We need the rigid backing for a robot's front safety edge, 60 a year. Measure x from the robot's middle and y forward from the chassis flange. The flange is 350 wide and has M5 nuts at x ±40 and ±110, all on one level line. The edge is hollow rubber, 18 high, stuck to your front face; its own front lies at y 65, and it reaches x ±232 with corners of R65. At x 220 it must still have 40 mm of rubber ahead of you, and you must support it to at least x 225. Its cable leaves through the middle in a bush of 8 mm. Behind each end turns a tyre of 216 diameter, from x 188 outwards, its axle at y −139 and 23 below your centreline; stay 10 mm clear. Worst load: 557 N backwards on one tip. Damp tunnel air.

The tip stands 53 mm outside the flange, so the load bends the bar with 557 × 53 = 29.5 N·m. A flat bar 18 × 10 on its broad face has 18 × 10²/6 = 300 mm³, which gives 98 MPa. The bar's 18 mm also matches the edge.

A straight bar would leave only 28 mm of rubber at x 220. I bend both ends back by 25 degrees, starting at x 176, just outside the flange; that leaves 44 mm. The ends still clear the tyre by 12 mm. An inner radius of 25 stretches the outside by 5/30 = 17 per cent, which S355 bears.

Four countersunk M5 holes from the front keep the face flush for the edge's tape, and an 8 mm hole in the middle takes the bush. Sawn, bent, drilled and powder coated: no tooling.

The model, in build123d:

```python
"""Bumper carrier.

x runs to the robot's left, y to its rear, z up; the origin is on the floor under the middle of the wheels' axle, so the flange's face lies at y = -139.
"""

import math
from dataclasses import dataclass
from build123d import *

ADD, CUT = Mode.ADD, Mode.SUBTRACT
UP = (0, 0, 1)
LEFT = (1, 0, 0)
BACK = (0, 1, 0)
BOTH = (1, -1)
PITCH = {3: 0.5, 4: 0.7, 5: 0.8, 6: 1, 8: 1.25, 10: 1.5, 12: 1.75}
CLEAR = {3: 3.4, 4: 4.5, 5: 5.5, 6: 6.6, 8: 9}
SINK = 2.24  # ISO 10642 head, in thread diameters


def facing(at, way):
    """A place whose z axis points along way."""
    z, x = Vector(way), Vector(BACK if abs(way[0]) > 0.9 else LEFT)
    return Plane(at, x_dir=z.cross(x).cross(z), z_dir=z).location


def grid(us, vs):
    return [(u, v) for u in us for v in vs]


def mirrored(half):
    """An outline from its left half."""
    return [*half, *[(-u, *rest) for u, *rest in reversed(half)]]


def legs(before, point, after):
    """The directions into and out of a corner."""
    a, p, b = (Vector(*q[:2]) for q in (before, point, after))
    return (p - a).normalized(), (b - p).normalized()


def shifted(before, point, after, by):
    """A corner moved to the left of its way; its radius keeps its centre."""
    into, out = legs(before, point, after)
    p = Vector(*point[:2]) + Vector(UP).cross(into + out) * (by / (1 + into.dot(out)))
    r = point[2] if len(point) > 2 else 0
    return p.X, p.Y, r and max(r - math.copysign(1, into.cross(out).Z) * by, 0.5)


def corners(points):
    return zip([points[-1], *points[:-1]], points, [*points[1:], points[0]])


def outline(points):
    """A sketch through the corners (u, v) or (u, v, radius)."""
    runs = []
    for before, point, after in corners(points):
        p, r = Vector(*point[:2]), point[2] if len(point) > 2 else 0
        into, out = legs(before, point, after)
        half = math.radians(into.get_angle(out)) / 2
        bulge = (out - into).normalized() * (r / math.cos(half) - r) if r else Vector()
        runs.append((p - into * r * math.tan(half), p + bulge, p + out * r * math.tan(half), r))
    with BuildSketch() as sketch:
        with BuildLine():
            for _, (start, middle, end, r), following in corners(runs):
                if r:
                    ThreePointArc(start, middle, end)
                if (following[0] - end).length > 1e-6:
                    Line(end, following[0])
        make_face()
    return sketch.sketch


def laid(shape, axis, at):
    """A sketch in (y, z), (x, z) or (x, y), set across that axis."""
    plane = {"x": Plane.YZ.offset(at), "y": Plane.XZ.offset(-at), "z": Plane.XY.offset(at)}[axis]
    return plane * (outline(shape) if isinstance(shape, list) else shape)


def pad(shape, axis, start, end, mode=ADD):
    extrude(laid(shape, axis, min(start, end)), abs(end - start), dir={"x": LEFT, "y": BACK, "z": UP}[axis], mode=mode)


def eased(profile):
    """A turned profile (r, z) or (r, z, chamfer), with the chamfers written out."""
    points = []
    for before, point, after in corners(profile):
        into, out = legs(before, point, after)
        steps = [into * -point[2], out * point[2]] if len(point) > 2 else [Vector()]
        points += [(round(point[0] + s.X, 4), round(point[1] + s.Y, 4)) for s in steps]
    return points


def turned(profile, mode=ADD):
    revolve(laid(eased(profile), "y", 0), Axis.Z, mode=mode)


def strip(path, thickness):
    """The section of a bent sheet whose middle follows path: ends (u, v), bends (u, v, inner radius)."""
    ends = [tuple(2 * Vector(*path[a][:2]) - Vector(*path[b][:2])) for a, b in ((0, 1), (-1, -2))]
    line = [ends[0], *[(p[0], p[1], p[2] + thickness / 2 if len(p) > 2 else 0) for p in path], ends[1]]
    one, other = ([shifted(*c, s * thickness / 2) for c in zip(line, line[1:], line[2:])] for s in BOTH)
    return one + other[::-1]


@dataclass
class Holes:
    """Like holes, drilled along way from points on a face. kind: plain, tapped, blind (tapped), pin (blind and plain), sunk or reamed; mouth: a lead-in chamfer."""
    way: tuple
    points: list
    d: float
    depth: float
    kind: str = "plain"
    mouth: float = 0

    @property
    def drill(self):
        if self.kind in ("tapped", "blind"):
            return round(self.d - PITCH[self.d], 2)
        return CLEAR[self.d] if self.kind == "sunk" else self.d

    @property
    def drilled(self):
        return self.depth + 3 * PITCH[self.d] if self.kind == "blind" else self.depth

    def moved(self, place):
        return Holes(tuple((place * Pos(self.way)).position - place.position), [tuple((place * Pos(p)).position) for p in self.points], self.d, self.depth, self.kind, self.mouth)

    def seats(self, lift=0):
        """Places for screws whose heads bear so far above the face."""
        out = Vector(self.way) * -1
        return [facing(Vector(p) + out * lift, tuple(out)) for p in self.points]


def bore(*groups):
    for holes in groups:
        wall = [*[(holes.d / 2 + holes.mouth, 0)] * bool(holes.mouth), (holes.d / 2, -holes.mouth), (holes.d / 2, -holes.depth)]
        if holes.kind == "blind":
            wall += [(holes.drill / 2, -holes.depth), (holes.drill / 2, -holes.drilled)]
        if holes.kind == "sunk":
            head = SINK * holes.d / 2
            wall = [(head, 0), (holes.drill / 2, holes.drill / 2 - head), (holes.drill / 2, -holes.depth)]
        with BuildPart(mode=Mode.PRIVATE) as tool:
            turned([(0, 0), *wall, (0, wall[-1][1])])
        add([seat * tool.part for seat in holes.seats()], mode=CUT)


def along_y(way, y, spots, d, depth, kind="plain"):
    return Holes(way, [(x, y, z) for x, z in spots], d, depth, kind)


DECK_FRONT = -139
BUMPER_LOW = 122
BUMPER_HIGH = 140
CARRIER_T = 10
BUMPER_BACK = DECK_FRONT - CARRIER_T
CARRIER_KNEE, CARRIER_WING, CARRIER_SWEEP, CARRIER_R = 183, 47, 25, 25  # its ends are bent back, so that the edge keeps its depth at the corners
CARRIER_Y = DECK_FRONT - CARRIER_T / 2
CARRIER_END = Vector(CARRIER_KNEE, CARRIER_Y) + Vector(CARRIER_WING, 0).rotate(Axis.Z, CARRIER_SWEEP)
CARRIER_PATH = mirrored([(CARRIER_END.X, CARRIER_END.Y), (CARRIER_KNEE, CARRIER_Y, CARRIER_R)])
BUMPER_Z = (BUMPER_LOW + BUMPER_HIGH) / 2
BUMPER_SPOTS = grid((-110, -40, 40, 110), [BUMPER_Z])
CARRIER_HOLES = [along_y(BACK, BUMPER_BACK, BUMPER_SPOTS, 5, CARRIER_T, "sunk"), along_y(BACK, BUMPER_BACK, [(0, BUMPER_Z)], 8, CARRIER_T)]

with BuildPart() as carrier:
    pad(strip(CARRIER_PATH, CARRIER_T), "z", BUMPER_LOW, BUMPER_HIGH)
    bore(*CARRIER_HOLES)

result = carrier.part
```
